The cabinet's cables plug into a box at the rear of a robot's base. A thick steel plate already closes the box's back; design the rest. Positions are from the plate's middle, seen from outside.

- Five size 24 B sockets at (-36, -74), (27, -74), (90, -74), (-80, 72) and (58, 72) mm, long side upright. Each needs a 35 x 112 mm window and four M4 screws at 32 x 130 mm.
- One M40 hose gland at (-95, -100).
- Four M6 standoffs on the plate, 65 mm long, at (±117, ±137).
- A foam seal lies on the plate: 268 x 312 mm outside, 252 x 296 inside, 3 mm thick, to be squeezed to 2.
- M16 screw heads, 24 mm across, stand on the plate at x = ±155.
- Dust and spatter outside; hands reach in during service. 400 a year, without press tools.

One sheet can form panel and walls, so I laser cut DC01, 2 mm thick, and fold it into a tray. Every window and hole is cut in the same pass, and no press tool is needed.

The tray is 260 x 304 mm outside. Its walls then stand on the seal, and 13 mm remain to the M16 heads. It is 65 mm deep: with the panel's 2 mm resting on the standoffs, the walls end 2 mm from the plate, which is the seal's set height. Four 6.6 mm holes take the M6 screws.

The sockets' M4 threads need more than 2 mm of sheet, so twenty 5.4 mm holes take clinch nuts. The folds have a 2 mm inside radius, with reliefs at the corners; sealant fills the gaps there. The walls' outer free edges are broken 0.25 mm for the hands, and powder coating protects the steel. With those alone broken, hands that reach in would still meet sharp inner edges at the rim, so these are broken 0.25 mm too, before coating.

The part in CadQuery (millimetres):

```python
"""Connector box."""

import cadquery as cq


def corners(u, v):
    return [(u, v), (-u, v), (-u, -v), (u, -v)]


CLEAR = {3: 3.4, 4: 4.5, 5: 5.5, 6: 6.6, 8: 9, 10: 11, 12: 13.5, 16: 17.5, 20: 22, 24: 26}
SHEET_BREAK = 0.25  # the chamfer on the walls' outer free edges, and on the rim's inner ones
POST = 50
POST_X = 155
BOX_MIDDLE = 260
BOX_HEIGHT = 304
BOX_DEPTH = 65
BOX_SHEET = 2
BOX_WIDTH = 2 * POST_X - POST
BOX_SPACERS = [(x, BOX_MIDDLE + z) for x, z in corners(117, 137)]
CONNECTORS = [(-36, 186), (27, 186), (90, 186), (-80, 332), (58, 332)]  # x, and height above the robot's foot; the plate's middle is at BOX_MIDDLE
CONNECTOR_SCREWS, CONNECTOR_WINDOW = corners(16, 65), (35, 112)  # size 24 B of EN 175301-801
HOSE_GLANDS, GLAND_HOLE = [(-95, 160)], 40.5
CLINCH_HOLE, CORNER_RELIEF, CORNER_GAP = 5.4, 5, 0.5


def on_panel(spots):
    return [(x, BOX_MIDDLE - z) for x, z in spots]


def channel(plane, across, along):
    """The panel with two opposite walls, bent up from one sheet."""
    out, inside, reach = across / 2, across / 2 - BOX_SHEET, along / 2 - 2 * BOX_SHEET
    outer, inner = 2 * BOX_SHEET, BOX_SHEET
    return (
        cq.Workplane(plane)
        .moveTo(-out, BOX_DEPTH)
        .lineTo(-out, outer)
        .tangentArcPoint((outer, -outer))
        .lineTo(out - outer, 0)
        .tangentArcPoint((outer, outer))
        .lineTo(out, BOX_DEPTH)
        .lineTo(inside, BOX_DEPTH)
        .lineTo(inside, BOX_SHEET + inner)
        .tangentArcPoint((-inner, -inner))
        .lineTo(-inside + inner, BOX_SHEET)
        .tangentArcPoint((-inner, inner))
        .lineTo(-inside, BOX_DEPTH)
        .close()
        .extrude(reach, both=True)
    )


def holes(spots, diameter):
    return cq.Workplane("XY").pushPoints(spots).circle(diameter / 2).extrude(BOX_SHEET)


def make_connector_box():
    """A folded tray that the back plate closes; z = 0 is the outside of its panel, z points to the plate and y points down. Its corners are filled with sealant."""
    box = channel("XZ", BOX_WIDTH, BOX_HEIGHT).union(channel("YZ", BOX_HEIGHT, BOX_WIDTH))

    # above the corner relief the walls run on into the corners
    relief = cq.Workplane("XY", origin=(0, 0, CORNER_RELIEF))
    long_walls = (
        relief.rarray(BOX_WIDTH - BOX_SHEET, 1, 2, 1)
        .rect(BOX_SHEET, BOX_HEIGHT - 2 * (BOX_SHEET + CORNER_GAP))
        .extrude(BOX_DEPTH - CORNER_RELIEF)
    )
    short_walls = (
        relief.rarray(1, BOX_HEIGHT - BOX_SHEET, 1, 2)
        .rect(BOX_WIDTH, BOX_SHEET)
        .extrude(BOX_DEPTH - CORNER_RELIEF)
    )
    box = box.union(long_walls).union(short_walls)

    # the whole rim, and the upright edges on the outside
    box = (
        box.edges()
        .filter(
            lambda e: e.Center().z > BOX_DEPTH - 0.01
            or (e.Center().z > BOX_DEPTH / 2 and abs(e.Center().x) > BOX_WIDTH / 2 - 0.01)
        )
        .chamfer(SHEET_BREAK)
    )

    connectors = on_panel(CONNECTORS)
    windows = (
        cq.Workplane("XY")
        .pushPoints(connectors)
        .rect(*CONNECTOR_WINDOW)
        .extrude(BOX_SHEET)
        .edges("|Z")
        .fillet(2)
    )
    screws = [(x + u, y + v) for x, y in connectors for u, v in CONNECTOR_SCREWS]
    return (
        box.cut(windows)
        .cut(holes(screws, CLINCH_HOLE))
        .cut(holes(on_panel(HOSE_GLANDS), GLAND_HOLE))
        .cut(holes(on_panel(BOX_SPACERS), CLEAR[6]))
    )


result = make_connector_box()
```
